This cover closes a steering servo's gear room and bolts it to a car. Heights are from the base; y runs lengthwise from the output axis. It meets a 40.5 x 21 mm body at height 11, near end at y -9.9, whose 19.14 mm wide spigot rises to 12.7 and carries a 0.6 mm O-ring, at heights 11.4 to 12.2, that seals against the cover's inner wall. Four M2 screws come up at x ±8.2, y -7.6 and 28.3. It holds a 13 x 3.5 mm bearing from height 22, a 0.8 mm O-ring on the 6 mm shaft above, and two 3 mm bushes at y 11 and 20.6, heights 21.9 to 23.9, whose pins end at 24.2. Gears up to 17.5 mm across turn below 21.8. An arm of 7.6 mm radius, 2.5 mm wide, at heights 19.4 to 21.75, must stop 95° either side of -y under 2.94 N m. The bearing takes 325 N. Mounting: 5 mm holes on 49.5 x 10 mm, centred at y 10.35, underside at 16.5. Grit and spray; 4,000 a year.

The bearing and both bushes must stay in line with the pins below, so I cut their seats in one piece of 6061-T6, milled from above and below and anodised. At 4,000 a year a casting die would not save the boring.

The bay is 19.2 mm wide, which leaves 0.85 mm beside the largest gear and a 0.9 mm wall. Its corners are cut off, so at least 0.84 mm of metal stays round each M2 thread above the bay's chamfered mouth. The roof is 1 mm thick, or 0.7 mm under a shallow recess for a label, with a rib hanging from it to carry the bushes.

The O-ring's gland reaches 26.4 mm, above the flat top at 26.2, so a 0.6 mm boss covers it. Two lugs left in the bay stop the arm. About 1.9 mm² bears at 7 mm radius, which is some 220 MPa, below yield. The ears are 2.4 mm thick, with the holes slotted open to their ends and 2.1 mm radii at the roots.

The model, in FreeCAD:

```python
"""Upper case."""

import FreeCAD as App
import Part
from FreeCAD import Vector
from math import cos, radians, sin, tan

LENGTH, WIDTH, HEIGHT = 40.5, 21.0, 26.2
CORNER_R = 1.5
AXIS_FROM_END = 9.9
NEAR_Y = -AXIS_FROM_END
MID_Y = NEAR_Y + LENGTH / 2
FAR_Y = NEAR_Y + LENGTH
UPPER_SEAM = 11.0
SEAM_BREAK = 0.15
TOP_BEVEL, TOP_BEVEL_ANGLE = 0.7, 30
TOP_BEVEL_H = TOP_BEVEL / tan(radians(TOP_BEVEL_ANGLE))
BOSS_D, BOSS_H = 13.4, 0.6
BOSS_TOP = HEIGHT + BOSS_H
SHAFT_HOLE_D = 6.2
EAR_SPAN, EAR_W, EAR_Z, EAR_T = 54.7, 19.2, 16.5, 2.4
EAR_R, EAR_ROOT_R = 1.0, 2.1
MOUNT_ALONG, MOUNT_ACROSS, MOUNT_D, MOUNT_SLOT = 49.5, 10.0, 5.0, 3.7
MOUNT_HOLES = [(i * MOUNT_ACROSS / 2, MID_Y + j * MOUNT_ALONG / 2) for j in (-1, 1) for i in (-1, 1)]
TICK_R, TICK_STEP, TICKS_A_SIDE = 8.25, 15, 6
TICK_L, TICK_W, TICK_DEPTH = 1.4, 0.65, 0.3  # round-ended vee grooves
TICK_ANGLES = [90 + side * k * TICK_STEP for side in (-1, 1) for k in range(1, TICKS_A_SIDE + 1)]
LINE_BALL_D, LINE_DEPTH, LINE_FROM = 1.0, 0.3, 7.7  # centre line and index mark are round grooves
LABEL_AT, LABEL_W, LABEL_L, LABEL_R = (-5.5, 17.7), 7.8, 14.2, 1.3
LABEL_DEPTH = 0.3
SCREW_INSET = 2.3
CASE_SCREWS = [(i * (WIDTH / 2 - SCREW_INSET), MID_Y + j * (LENGTH / 2 - SCREW_INSET)) for j in (-1, 1) for i in (-1, 1)]
M2 = 2.0
M2_PITCH = 0.4
M2_TAP_DEPTH, M2_DRILL_DEPTH = 5.2, 6.4
LIGHT_PRESS = 0.01
LEAD_IN = 0.3
MID_LEAD_IN = 0.2
MESHES = {1: (0.3, 9, 51, 0.5), 2: (0.3, 12, 52, 0.5), 3: (0.4, 11, 37, 0.6), 4: (0.5, 10, 34, 0.5)}
CENTRES = {n: m * (small + big) / 2 for n, (m, small, big, x) in MESHES.items()}
PIN_Y = CENTRES[4]
SHORT_PIN_Y = PIN_Y + CENTRES[2]
PIN_ROOM_D = 2.4
PIN_ROOM_TOP = 24.4
BUSH_D, BUSH_L = 3.0, 2.0
UPPER_BUSH_Z = 21.9
OVERTRAVEL = 5
ARM_R = 7.6
ARM_W = 2.5
BEARING_D = 13.0
BEARING_W = 3.5
UPPER_BEARING_Z = 22.0
SEAT_D = BEARING_D - LIGHT_PRESS
RELIEF_D = 11.6
RING_RELIEF = 0.15
GLAND_D = 7.35
GLAND_TOP = 26.4
WALL, BAY_CUT, BAY_R = 0.9, 5.4, 3.1
LUG_Z, SEAT_Z, ROOF_Z = 19.6, UPPER_BEARING_Z, 25.2
LUG_FROM, LUG_L, POCKET_R = 6.6, 3.0, 2.1
RIB_W, RIB_FROM = 5.2, 7.6
ORIGIN, Y, Z = Vector(0, 0, 0), Vector(0, 1, 0), Vector(0, 0, 1)


def polar(r, angle):
    return (r * cos(radians(angle)), r * sin(radians(angle)))


def prism(wire, height):
    return Part.Face(wire).extrude(Z * height)


def uprights(solid):
    """The upright edges of a prism."""
    return [e for e in solid.Edges if e.BoundBox.ZLength > 0.1]


def half_section(*corners):
    """Half of a round piece's section, as (diameter, height) corners."""
    points = [Vector(d / 2, 0, z) for d, z in corners]
    return Part.Face(Part.makePolygon(points + points[:1]))


def rounded_rectangle(width, length, r, centre, z):
    u, v = width / 2, length / 2
    a, b = u - r, v - r
    c = r * cos(radians(45))
    corners = [(u, -b), (u, b), (a + c, b + c),
               (a, v), (-a, v), (-a - c, b + c),
               (-u, b), (-u, -b), (-a - c, -b - c),
               (-a, -v), (a, -v), (a + c, -b - c)]
    p = [Vector(centre[0] + x, centre[1] + y, z) for x, y in corners]
    edges = []
    for i in (0, 3, 6, 9):
        edges.append(Part.LineSegment(p[i], p[i + 1]).toShape())
        edges.append(Part.Arc(p[i + 1], p[i + 2], p[(i + 3) % 12]).toShape())
    return Part.Wire(edges)


def slot(length, width, z):
    """A round-ended slot along x, by its overall size."""
    r = width / 2
    a = length / 2 - r
    return Part.Wire([
        Part.LineSegment(Vector(-a, -r, z), Vector(a, -r, z)).toShape(),
        Part.Arc(Vector(a, -r, z), Vector(a + r, 0, z), Vector(a, r, z)).toShape(),
        Part.LineSegment(Vector(a, r, z), Vector(-a, r, z)).toShape(),
        Part.Arc(Vector(-a, r, z), Vector(-a - r, 0, z), Vector(-a, -r, z)).toShape(),
    ])


def body_outline(z, inset=0.0):
    return rounded_rectangle(WIDTH - 2 * inset, LENGTH - 2 * inset, CORNER_R - inset, (0, MID_Y), z)


def bay(z, height):
    """The room inside the walls, its corners cut off for the screws."""
    u, v = WIDTH / 2 - WALL, LENGTH / 2 - WALL
    a, b = u - BAY_CUT, v - BAY_CUT
    corners = [(u, -b), (u, b), (a, v), (-a, v), (-u, b), (-u, -b), (-a, -v), (a, -v), (u, -b)]
    room = prism(Part.makePolygon([Vector(x, MID_Y + y, z) for x, y in corners]), height)
    return room.makeFillet(BAY_R, uprights(room))


def ears():
    plate = prism(body_outline(EAR_Z), EAR_T)
    plate = plate.fuse(prism(rounded_rectangle(EAR_W, EAR_SPAN, EAR_R, (0, MID_Y), EAR_Z), EAR_T)).removeSplitter()
    roots = [e for e in uprights(plate)
             if abs(abs(e.CenterOfMass.x) - EAR_W / 2) < 0.01 and NEAR_Y < e.CenterOfMass.y < FAR_Y]
    return plate.makeFillet(EAR_ROOT_R, roots)


def wheel_room():
    """The bay at the height of the output gear's arm, with the two lugs that stop it."""
    height = SEAT_Z - LUG_Z
    right_lug = Part.makeBox(WIDTH, LUG_L, height, Vector(LUG_FROM, ARM_W / 2, LUG_Z))
    left_lug = Part.makeBox(WIDTH, LUG_L, height, Vector(-LUG_FROM - WIDTH, ARM_W / 2, LUG_Z))
    room = bay(LUG_Z, height)
    room = room.cut(right_lug.rotated(ORIGIN, Z, OVERTRAVEL))
    room = room.cut(left_lug.rotated(ORIGIN, Z, -OVERTRAVEL))
    corners = [e for e in uprights(room) if abs(e.CenterOfMass.x) > ARM_R and 0 < e.CenterOfMass.y < PIN_Y]
    return room.makeFillet(POCKET_R, corners)


def roof_pocket():
    """The hollow round the rib that carries the two pin bushes."""
    height = ROOF_Z - SEAT_Z
    part_of_bay = Part.makeBox(WIDTH, FAR_Y - RIB_FROM, height, Vector(-WIDTH / 2, RIB_FROM, SEAT_Z))
    rib = prism(slot(SHORT_PIN_Y + RIB_W, RIB_W, SEAT_Z), height)
    rib = rib.rotated(ORIGIN, Z, 90).translated(Vector(0, SHORT_PIN_Y / 2, 0))
    pocket = bay(SEAT_Z, height).common(part_of_bay).cut(rib)
    corners = [e for e in uprights(pocket) if abs(e.CenterOfMass.y - RIB_FROM) < 0.01]
    return pocket.makeFillet(POCKET_R, corners)


seat_top = UPPER_BEARING_Z + BEARING_W
bevel_z = HEIGHT - TOP_BEVEL_H
case = prism(body_outline(UPPER_SEAM), bevel_z - UPPER_SEAM)
case = case.fuse(Part.makeLoft([body_outline(bevel_z), body_outline(HEIGHT, TOP_BEVEL)], True, True))
case = case.makeChamfer(SEAM_BREAK, [e for e in case.Edges if e.CenterOfMass.z < UPPER_SEAM + 0.01])
boss = half_section((0, HEIGHT), (BOSS_D, HEIGHT), (BOSS_D, BOSS_TOP - SEAM_BREAK), (BOSS_D - 2 * SEAM_BREAK, BOSS_TOP), (0, BOSS_TOP))
case = case.fuse(boss.revolve(ORIGIN, Z, 360))

# Ears, their holes slotted open to the ends
case = case.fuse(ears()).removeSplitter()
for x, y in MOUNT_HOLES:
    case = case.cut(Part.makeCylinder(MOUNT_D / 2, EAR_T, Vector(x, y, EAR_Z)))
    slot_y = y if y > MID_Y else y - MOUNT_D
    case = case.cut(Part.makeBox(MOUNT_SLOT, MOUNT_D, EAR_T, Vector(x - MOUNT_SLOT / 2, slot_y, EAR_Z)))

# Gear bay, stop lugs and roof
case = case.cut(bay(UPPER_SEAM, LUG_Z - UPPER_SEAM))
bay_rim = [e for e in case.Edges
           if e.CenterOfMass.z < UPPER_SEAM + 0.01
           and abs(e.CenterOfMass.x) < WIDTH / 2 - WALL + 0.01
           and abs(e.CenterOfMass.y - MID_Y) < LENGTH / 2 - WALL + 0.01]
case = case.makeChamfer(LEAD_IN, bay_rim)
case = case.cut(wheel_room())
case = case.cut(roof_pocket()).removeSplitter()

# Seat of the upper bearing, gland of the shaft's O-ring, seats of the pin bushes
seat = half_section((0, SEAT_Z), (SEAT_D + 2 * MID_LEAD_IN, SEAT_Z), (SEAT_D, SEAT_Z + MID_LEAD_IN), (SEAT_D, seat_top),
                    (RELIEF_D, seat_top), (RELIEF_D, seat_top + RING_RELIEF), (GLAND_D, seat_top + RING_RELIEF), (GLAND_D, GLAND_TOP),
                    (SHAFT_HOLE_D, GLAND_TOP), (SHAFT_HOLE_D, BOSS_TOP), (0, BOSS_TOP))
case = case.cut(seat.revolve(ORIGIN, Z, 360))
for y in (PIN_Y, SHORT_PIN_Y):
    at = Vector(0, y, SEAT_Z)
    case = case.cut(Part.makeCylinder(BUSH_D / 2, UPPER_BUSH_Z + BUSH_L - SEAT_Z, at))
    case = case.cut(Part.makeCylinder(PIN_ROOM_D / 2, PIN_ROOM_TOP - SEAT_Z, at))
    case = case.cut(Part.makeCone(BUSH_D / 2 + MID_LEAD_IN, BUSH_D / 2, MID_LEAD_IN, at))

# M2 for the case screws
for x, y in CASE_SCREWS:
    at = Vector(x, y, UPPER_SEAM)
    case = case.cut(Part.makeCylinder(M2 / 2, M2_TAP_DEPTH, at))
    case = case.cut(Part.makeCylinder((M2 - M2_PITCH) / 2, M2_DRILL_DEPTH, at))

# Label recess and angle scale
case = case.cut(prism(rounded_rectangle(LABEL_W, LABEL_L, LABEL_R, LABEL_AT, HEIGHT - LABEL_DEPTH), LABEL_DEPTH))
for angle in TICK_ANGLES:
    tick = Part.makeLoft([slot(TICK_L - 2 * TICK_DEPTH, TICK_W - 2 * TICK_DEPTH, HEIGHT - TICK_DEPTH),
                          slot(TICK_L, TICK_W, HEIGHT)], True, True)
    case = case.cut(tick.rotated(ORIGIN, Z, angle).translated(Vector(*polar(TICK_R, angle), 0)))
line_z = HEIGHT + LINE_BALL_D / 2 - LINE_DEPTH
line_start = Vector(0, LINE_FROM, line_z)
line = Part.makeCylinder(LINE_BALL_D / 2, LENGTH, line_start, Y)
line = line.fuse(Part.makeSphere(LINE_BALL_D / 2, line_start, Y, -90, 0, 360))
for angle in (0, 180):
    case = case.cut(line.rotated(ORIGIN, Z, angle))

result = case.removeSplitter()
Part.show(result)
```
